Each limit switch in a water cannon is 6.4 mm thick and held to a 3 mm sheet by two M2 x 12 screws, 9.5 mm apart. The screws pass slots 2.3 mm wide, which let the switch shift 1.2 mm each way across the line of the screws while the fitter finds the trip point. Something must take the screws behind the sheet without being held by hand, and on one side a gear wheel turns 6.5 mm behind that sheet. The switch lever pushes only lightly; four switches a head make 6,000 pieces a year.

Two loose M2 nuts would spin and drop while the switch is being set. One strip with both threads cannot turn, because each screw holds it against the other, and it follows the switch along the slots.

It is 14.5 x 5 mm. That lets it bear on the sheet between the slots and 1.35 mm beyond each of them. At 1.5 mm thick it gives almost four turns of M2 thread, enough for a light lever. The screw end comes 1 mm through, so strip and screw together stand 2.6 mm off the sheet and leave 3.9 mm to the wheel.

Steel holds so short a thread better than aluminium. The strips are cut by laser in quantity from one sheet, tapped in a jig, tumbled and zinc plated.

The model, in CadQuery:

```python
"""Nut plate."""

import cadquery as cq

THIN = 1.52
SWITCH_HOLES = 9.5
NUT_PLATE = (14.5, 5, 1.5)  # behind each pair of slots: long, wide, corners
SWITCH_SCREWS = [(-SWITCH_HOLES / 2, 0), (SWITCH_HOLES / 2, 0)]


def make_nut_plate():
    length, width, corners = NUT_PLATE
    return (
        cq.Workplane("XY")
        .box(length, width, THIN, centered=(True, True, False))
        .edges("|Z")
        .fillet(corners)
        .faces(">Z")
        .workplane(origin=(0, 0, THIN))
        .pushPoints(SWITCH_SCREWS)
        .hole(2)
    )


result = make_nut_plate()
```
